This slider locks a box lid by catching a hook. Take the key's axis as origin, x right, y up.

- The hook comes down from above. Its toe lies between x = -18 and -13, its upper face at y = 2.5, and is 2 mm thick. Its stem is left of x = -18.
- The slider moves 4 mm: left to lock, right to let the hook pass.
- The key's bit, 2 mm thick, turns on a 5 mm radius and drives it both ways. The key's 3.6 mm shank runs through the slider's layer.
- A 2 x 6 mm steel pin must be fixed in it at (10, -0.5) in the locked place. It runs in a slot in the case and works with a lever in the layer below.
- The case's roof is at y = 7.2, open left of x = -12.3. A fixed 2.5 mm post at (-9, 1.5) runs through the slider's layer.
- Room in thickness: 3.3 mm.

A lid pulled by hand loads the toe with 52 N upward, 100 N in a jerk. Greased; 3,000 a year.

Brass C260 slides well on a zinc or brass case and cuts cleanly, so the bolt is laser-cut from half-hard 3 mm sheet, drilled and reamed for its pin and tumbled. The 1.98 mm hole holds the 2 mm pin by a press fit.

Locked, the nose ends at x = -16.3, 3.3 mm over the toe; withdrawn, it clears it by 0.7 mm. Its lower edge at y = 3 leaves 0.5 mm above the toe, and a 0.6 mm chamfer leads it over. The nose is 4 mm deep. Under 100 N it overhangs the roof's edge by about 2.35 mm: 235 N mm / 8 mm³ = 29 MPa, which is little.

The key works in a notch with 45 degree flanks that lead the bit into a parallel part 2.7 mm wide. The web above it is only 1.6 mm high, and carries the key's push and some of the lid's pull: the nose tips about the roof's edge until the pin, 22.3 mm to the right, bears on its slot with 235 / 22.3 = 10.5 N. At the notch's left side, 13.4 mm from the pin, that makes 141 N mm / 1.28 mm³ = 110 MPa. Half-hard sheet, which yields above 250 MPa, bears it; annealed sheet, at 100 to 150 MPa, might bend. At the right, a foot reaches down to y = -3.5 and leaves 2 mm of metal round the pin.

The part in OpenSCAD (millimetres):

```openscad
// Bolt.

$fn = 96;

FIT = 0.2;
KEY_DROP = 8.5;
BIT_R = 5;
CASE_WALL = 1.3;
BOLT_T = 3;
THROW = 4;
BOLT_LOW = 3;
BOLT_LEAD = 0.6;
TALON_LOW = 2.1;
TALON_KNEE = 3.5;
PIVOT_X = -9;
STUMP_X = 10;
STUMP_Y = -0.5;
STUMP_HOLE = 1.98;
HOOK_X = -21;
HOOK_W = 6;
HOOK_TOE = 5;
HOOK_PLAY = 0.7;
BOLT_NOSE = HOOK_X + HOOK_W / 2 + HOOK_TOE + HOOK_PLAY - THROW;

top = KEY_DROP - CASE_WALL - FIT;
tail = STUMP_X + 3;
foot = STUMP_Y - 3;
flank = BIT_R / sin(45) - THROW / 2 - FIT;  // where the talon's flanks, at 45 degrees, would meet

module bolt() {
    linear_extrude(BOLT_T)
        difference() {
            polygon([
                [BOLT_NOSE, BOLT_LOW + BOLT_LEAD], [BOLT_NOSE + BOLT_LEAD, BOLT_LOW],
                [PIVOT_X + 2, BOLT_LOW], [PIVOT_X + 2, TALON_LOW], [STUMP_X - 3, TALON_LOW],
                [STUMP_X - 3, foot], [tail, foot], [tail, top], [BOLT_NOSE, top],
            ]);
            translate([STUMP_X, STUMP_Y])
                circle(d = STUMP_HOLE);
            talon();
        }
}

// the talon, in which the key's bit works; its flanks lead the bit in
module talon() {
    translate([-THROW / 2, 0]) {
        square([2 * (flank - TALON_KNEE), 2 * (BIT_R + 2 * FIT)], center = true);
        circle(r = flank, $fn = 4);
    }
}

bolt();
```
